Between the elbow and wrist of a welding robot, two steel end flanges are held apart by this member, which also shelters four cables that come through the flanges' 70 mm bores. The flanges' outer faces are 524 mm apart, and each has a round socket of 96.2 mm whose floor lies 6 mm inside that face. A 6 kg load sits 1,050 mm in front of the rear end and should sag by little more than 0.1 mm from this piece; bending reaches 1,800 N m when a runaway elbow hits its stop, twist reaches 150 N m, and the yearly number is 300.

The sockets call for a round outside of 96 mm, and the length follows: 524 − 2 × 6 = 512 mm, so both ends stand on the socket floors. What remains is the wall.

Sag decides it. In steel, a 3 mm wall gives 950,000 mm⁴, and 59 N on that lever sags 0.10 mm through the tube's bending. A 2 mm wall would give 0.14 mm. Strength is no issue: 1,800 N m / 19,800 mm³ = 91 MPa, and the twist adds 4 MPa of shear.

S235 welds readily to steel flanges, and the tube is ordered drawn to this size. With the usual ±0.45 mm on the outside some tubes would come at 96.45 mm and not enter the 96.2 mm sockets, so the order puts the same spread wholly below: 96 +0/−0.9 mm. That leaves at most 0.55 mm a side round a centred tube, which the weld bridges, and the only work on this piece is two square saw cuts. It weighs 3.5 kg. The 90 mm inside is wider than the flange bores, so the cables meet no edge of the tube.

The part in CadQuery (millimetres):

```python
"""Forearm tube."""

import cadquery as cq

NOSE_FACE = 238
J4_OUTPUT = NOSE_FACE + 25
HUB_FLANGE = (20, 35)
FOREARM_D, FOREARM_WALL, FLANGE_THICK, SOCKET_DEPTH = 96, 3, 12, 6
TUBE_START, FORK_START = J4_OUTPUT + HUB_FLANGE[1], 822
FOREARM_TUBE_LENGTH = FORK_START - TUBE_START - 2 * (FLANGE_THICK - SOCKET_DEPTH)

result = (
    cq.Workplane("XY")
    .circle(FOREARM_D / 2)
    .circle(FOREARM_D / 2 - FOREARM_WALL)
    .extrude(FOREARM_TUBE_LENGTH)
)
```
